The chest of a ward robot glows through two facing bracket-shaped slots, and this part fills them and spreads the light. The shell is 3.3 mm thick, and its gently curved outside lies 171 ahead of the robot's centre line. The slots are 11 wide. Their middle lines run upright for 33 mm, 17 to each side of the centre and centred 755 above the floor, then turn inward at both ends through 62 degrees at a radius of 17. Behind them stand two upright light boards, 62 x 14 and 1.6 thick, 17 to each side, with their fronts 156 ahead of the centre line. Each has three lamps 13 apart and two 2.7 mm holes 52 apart, and hangs on this part. Patients should see an even light, not points. Fifty a year.

Single lamps would show as points through clear plastic, so I print the part in milky resin and leave almost 10 mm between the lamps' board and its back. Printing also copes with the shell's curve and needs no mould for 50 pieces.

Both light bars grow from one flange, 91 mm high and 58 wide, which is bonded behind the shell. They are therefore right to each other, and only one piece has to be placed. The bars are 10.4 mm wide, 0.3 clear on each side of the slots, and stand 0.5 proud of the shell. The flange is just under 2 mm thick and follows the shell's inside, less 0.15 for glue.

Two 6 mm bosses reach back to the board's front, on the centre line, 26 above and below the middle. They clear the slots by 1 mm, so that neither they nor their steel screws stand behind the light bars. Their 1.8 mm holes, 7 deep, take 2.2 mm screws that cut their own thread, so the board needs no other support.

Two boards with three lamps each wouldn't give an even light. Their lamps span 26 mm of each slot's 70 mm middle line, so its tips, 21 mm from the nearest lamp, would get only about 4% of the direct light that its middle gets, and the boards' screws would stand behind the curved ends. I therefore ask the boards' designer for one board in their place, 42 wide, 72 high and 1.6 thick, with its front where theirs are. It has two 2.7 mm holes 52 apart on its upright centre line, and seven lamps behind each slot, 11.6 apart along the middle line from tip to tip. The two boards don't fit this part's bosses, so it must not be made before the new board is agreed.

Halfway between two lamps, the part then gets about 85% of the direct light that it gets right before one. The lower tips get the least: the shell leans out there, and the part's back lies 11.2 from the board instead of 9.4 at the middle, which leaves (9.4 / 11.2)², or about 70%. That is a slow fall along the slot, and the bars, almost 6 mm of milky resin, soften it further.

The part in build123d (millimetres):

```python
"""Chest lens."""

import functools
import math
from build123d import *

SIDES = (1, -1)  # left, right
BOND = 0.15  # glue line
PILOT = {2.2: 1.8, 2.9: 2.4}  # holes for screws that cut their own thread
DRAFT = 3  # of the body shells at their parting
PARTING_PAST = 12  # the forming tool runs on so far behind the parting
BODY_ROWS = tuple((z, -half, half, -deep, deep, PARTING_PAST, full) for z, half, deep, full in [  # the back repeats the front
    (196, 140, 140, 2.8), (207, 190, 192, 2.8), (217, 220, 224, 2.8), (234, 245, 250, 2.8), (268, 259, 261, 2.8),
    (320, 260, 259, 2.8), (420, 248, 240, 2.8), (505, 232, 219, 2.8), (590, 216, 197, 2.8), (660, 205, 181, 2.8),
    (730, 200, 172, 2.9), (800, 199, 170, 2.9), (870, 199, 168, 2.9), (928, 198, 160, 2.9), (965, 196, 146, 2.9),
    (995, 185, 126, 2.9), (1016, 162, 104, 2.8), (1026, 130, 87, 2.5), (1031, 95, 68, 2.2), (1036, 55, 42, 2)])
BODY_WALL = 3.3
LIGHT_PITCH = 52
OVAL_Z, OVAL_R, OVAL_STRAIGHT, OVAL_W, OVAL_ARC = 755, 17, 33, 11, 62
ON = (Align.CENTER, Align.CENTER, Align.MIN)


def tan(degrees):
    return math.tan(math.radians(degrees))


def rounds(points, d, start, end, plane=Plane.XY, mode=Mode.ADD):
    """Bosses at points of a plane, from start to end along its normal."""
    with Locations(*[plane.location * Pos(x, y, min(start, end)) for x, y in points]):
        Cylinder(d / 2, abs(end - start), align=ON, mode=mode)


def holes(points, d, start, end, plane=Plane.XY):
    rounds(points, d, start, end, plane, Mode.SUBTRACT)


def even(rows, count):
    """Rows at even steps, on smooth curves through the given ones."""
    steps = [math.hypot(b[0] - a[0], max(abs(v - u) for u, v in zip(a[1:5], b[1:5]))) for a, b in zip(rows, rows[1:])]
    rates = [[(v - u) / h for u, v in zip(a, b)] for a, b, h in zip(rows, rows[1:], steps)]
    slopes = [rates[0], *([(p * k + q * h) / (h + k) for p, q in zip(a, b)] for a, b, h, k in zip(rates, rates[1:], steps, steps[1:])), rates[-1]]
    out = []
    for i in range(count):
        s, k = i * sum(steps) / (count - 1), 0
        while k < len(steps) - 1 and s > steps[k]:
            s, k = s - steps[k], k + 1
        t, h = s / steps[k], steps[k]
        weights = ((1 + 2 * t) * (1 - t) ** 2, t * t * (3 - 2 * t), t * (1 - t) ** 2 * h, t * t * (t - 1) * h)
        out.append([sum(w * v for w, v in zip(weights, values)) for values in zip(rows[k], rows[k + 1], slopes[k], slopes[k + 1])])
    return out


def spot(row, angle):
    z, x0, x1, y0, y1, mid, full = row
    c, s = math.cos(angle), math.sin(angle)
    r = (abs(c) ** full + abs(s) ** full) ** (-1 / full)
    return Vector((x0 + x1) / 2 + (x1 - x0) / 2 * r * c, mid + (y1 - mid if s > 0 else mid - y0) * r * s, z)


@functools.cache
def skin(rows, wall, count, half=False):
    """A smooth solid along z through rows, wall smaller all over. A half is the side toward -y, with draft at its parting."""
    rows, rings = even(rows, count), []
    angles = [math.pi * k / 16 for k in (range(16, 33) if half else range(-8, 24))]
    for i, row in enumerate(rows):
        below, above, points = rows[max(i - 1, 0)], rows[min(i + 1, count - 1)], []
        for a in angles:
            point = spot(row, a)
            out = (spot(row, a + 0.01) - spot(row, a - 0.01)).cross(spot(above, a) - spot(below, a)).normalized()
            deep = row[5] - point.Y
            point -= out * (wall + half * tan(DRAFT) * deep * (1 - deep / (row[5] - row[3])))
            if i in (0, count - 1):
                point = Vector(point.X, point.Y, row[0] + (-wall if i else wall))
            points.append(point)
        curve = Edge.make_spline(points, periodic=not half, parameters=list(range(len(points) + (not half))))
        rings.append(Wire([curve, Edge.make_line(points[-1], points[0])] if half else [curve]))
    return Solid.make_loft(rings)


def body_skin(wall=0):
    return skin(BODY_ROWS, wall, 44, True)


FRONTAL = Plane.XZ  # sketch (x, z), normal -y
CHEST_BOARD_Y = -156


def oval_line(side):
    """The middle line of one half of the chest light."""
    rise = OVAL_STRAIGHT / 2
    with BuildLine() as line:
        Line((side * OVAL_R, OVAL_Z - rise), (side * OVAL_R, OVAL_Z + rise))
        for s in SIDES:
            CenterArc((0, OVAL_Z + s * rise), OVAL_R, 90 - side * 90, side * s * OVAL_ARC)
    return line.wire()


def oval_plan(width):
    with BuildSketch(FRONTAL) as plan:
        for side in SIDES:
            SlotArc(oval_line(side), width)
    return plan.sketch


CHEST_BOSSES = [(0, OVAL_Z + s * LIGHT_PITCH / 2) for s in SIDES]  # between the slots, clear of their light

with BuildPart() as lens:
    with BuildSketch(FRONTAL.offset(140)):  # flange behind the shell
        with Locations((0, OVAL_Z)):
            SlotOverall(2 * OVAL_R + OVAL_STRAIGHT + 24, 2 * OVAL_R + 24, rotation=90)
    extrude(amount=60)
    add(body_skin(BODY_WALL + BOND), mode=Mode.INTERSECT)
    with BuildPart():
        extrude(oval_plan(OVAL_W - 0.6), 300)
        add(body_skin(-0.5), mode=Mode.INTERSECT)
    add(body_skin(BODY_WALL + 2), mode=Mode.SUBTRACT)
    with BuildPart():  # the bosses end inside the flange, short of the glue
        rounds(CHEST_BOSSES, 6, -CHEST_BOARD_Y, 180, FRONTAL)
        add(body_skin(BODY_WALL + 1), mode=Mode.INTERSECT)
    holes(CHEST_BOSSES, PILOT[2.2], -CHEST_BOARD_Y, 7 - CHEST_BOARD_Y, FRONTAL)

result = lens.part
```
